- Drives the three turn-counting gears of a motor's encoder from the motor shaft. A turn is miscounted if all errors together exceed half a pinion tooth.
- Datum: a shoulder on the shaft, 8 mm across; z away from it.
- Shaft beyond the shoulder: 5.98 mm across, with a flat 2.5 mm from the axis. A straight knurl covers z 2.2 to 4.2.
- Mating gears: acetal, module 0.3, 20°, with 43, 44 and 45 teeth, at centre distances of 13.5, 13.65 and 13.8 mm, z 0 to 2.2.
- A fixed deck from z 2.8 to 4.2 has a 9.6 mm hole round the shaft. The next hub on the shaft starts at z 4.8.
- Idle load only, up to 6000 rpm, greased, warm and sometimes damp.
- 30,000 a year, put on from the shaft's end.

The centre distances fix the tooth count: 2 × 13.5 / 0.3 - 43 = 47, which also suits the other two gears. Half a tooth is then 3.8°, and that is the whole error budget.

I mould it in PA6, which runs well against acetal. Nylon swells with heat and damp, so the teeth are 0.06 mm thin at the pitch circle, with short tips and deep roots.

Swelling also widens the bore, and a flat alone would then let the gear rock. The hub is therefore carried on to 4.4 mm, over the knurl, which bites into it and keeps the angle. At 8.6 mm across, it passes the deck's hole with 0.5 mm all round and stops 0.4 mm short of the next hub.

The round of the bore is 0.06 mm tight on the shaft. A 45° cone at its mouth starts it over the shaft's edge without shaving the plastic.

The model, in CadQuery:

```python
"""Pinion."""

from math import acos, cos, degrees, pi, radians, sin, sqrt, tan
import cadquery as cq

LEAD_IN = 0.3
TAIL_D = 5.98
TAIL_FLAT = 2.5
MODULE, BACKLASH, ADDENDUM, DEDENDUM, GEAR_W = 0.3, 0.06, 0.9, 1.4, 2.2  # greased; room for moulded teeth that swell with heat and damp
PINION_Z = 47
PINION_HUB, GEAR_PRESS = (8.6, 4.4), 0.06  # shut in between the shaft's shoulder and the disc hub


def polar(r, angle):
    return r * cos(radians(angle)), r * sin(radians(angle))


def slope(angle):
    return tan(radians(angle))


def gear_outline(teeth):
    """20 degree involute teeth, the first on +X."""
    pitch = MODULE * teeth / 2
    base, tip, root = pitch * cos(radians(20)), pitch + ADDENDUM * MODULE, pitch - DEDENDUM * MODULE

    def half(r):
        pressure = acos(min(base / r, 1))
        return degrees((pi * MODULE / 2 - BACKLASH) / (2 * pitch) + slope(20) - radians(20) - tan(pressure) + pressure)

    outline = cq.Workplane("XY").moveTo(*polar(root, -half(root)))
    for k in range(teeth):
        a = k * 360 / teeth
        if k:
            outline = outline.lineTo(*polar(root, a - half(root)))
        outline = (
            outline.threePointArc(polar(pitch, a - half(pitch)), polar(tip, a - half(tip)))
            .lineTo(*polar(tip, a + half(tip)))
            .threePointArc(polar(pitch, a + half(pitch)), polar(root, a + half(root)))
        )
    return outline.close()


def pinion_lead_in():
    r = TAIL_D / 2 + LEAD_IN
    return cq.Workplane(obj=cq.Solid.makeCone(r, TAIL_FLAT - 0.1, r - TAIL_FLAT + 0.1))


bore_r = (TAIL_D - GEAR_PRESS) / 2
flat_x = sqrt(bore_r**2 - TAIL_FLAT**2)
bore = (
    cq.Workplane("XY")
    .moveTo(-flat_x, TAIL_FLAT)
    .threePointArc((0, -bore_r), (flat_x, TAIL_FLAT))
    .close()
    .extrude(PINION_HUB[1])
)

result = (
    gear_outline(PINION_Z)
    .extrude(GEAR_W)
    .union(cq.Workplane("XY").circle(PINION_HUB[0] / 2).extrude(PINION_HUB[1]))
    .cut(bore)
    .cut(pinion_lead_in())
)
```
